This post joins the suction pad of a vacuum lifter to its base plate and carries everything that hangs on the pad.

Measure from the base plate's pad side, on the pad axis, positive towards the pad:
- Base plate: 0 to -5 mm. A stiffener behind it: -5 to -10 mm. Both are steel with a 30 mm hole.
- Pad flange: steel, 29 to 35 mm, with a 30 mm hole.
- Suction plate: starts at 35 mm. It has a 30 mm recess, 9 mm deep, whose first 4.5 mm is opened to 40 mm. The post must centre the plate here.

The worst case is a 125 kg slab held upright, with its centre at 78 mm: 1226 N across the axis. A flat slab pulls with 2450 N along it. Allow twice these loads. The joints to the plates are never undone. 150 a year.

Every interface is round and on one axis, so the post is turned from S355 bar in two chuckings. S355 welds well to the plates.

The body is 48 mm across and 29 mm long. Its two shoulders set the distance and keep base and flange parallel. A 29.8 mm spigot at each end enters the 30 mm holes with 0.2 mm play.

The rear spigot is 6 mm long. It passes the base plate and enters the stiffener by 1 mm, which leaves a 4 mm step in the stiffener's hole for the weld. The front spigot passes the flange and goes on for 8 mm. It is welded round the flange's open face, where the torch has room, and the opened mouth of the recess clears that bead. Its tip centres the suction plate.

At the base the moment is 1226 N x 78 mm = 96 N m. Even if the 29.8 mm spigot took it alone, it would see 37 MPa, or 74 MPa at twice the load. Both ends have a 1 mm chamfer for entry.

The model, in build123d:

```python
"""Pad post. One spigot passes the base plate and is welded in the doubler's hole. The other passes the flange, is welded on its open outer face, and centres the suction plate."""

from build123d import *

BASE_T = 5
WELD_LEG = 4  # MAG fillets
DOUBLER_T = 5
POST_D, POST_L = 48, 29
SPIGOT_D, SPIGOT_PLAY, SPIGOT_L = 30, 0.2, BASE_T + DOUBLER_T - WELD_LEG
FLANGE_T = 6
PILOT_L = 8


def rod(d, z0, z1, mode=Mode.ADD):
    with Locations((0, 0, (z0 + z1) / 2)):
        Cylinder(d / 2, abs(z1 - z0), mode=mode)


with BuildPart() as post:
    rod(POST_D, 0, POST_L)
    rod(SPIGOT_D - SPIGOT_PLAY, -SPIGOT_L, POST_L + FLANGE_T + PILOT_L)
    ends = post.edges().filter_by(GeomType.CIRCLE).sort_by(Axis.Z)
    chamfer([ends[0], ends[-1]], 1)

result = post.part
```
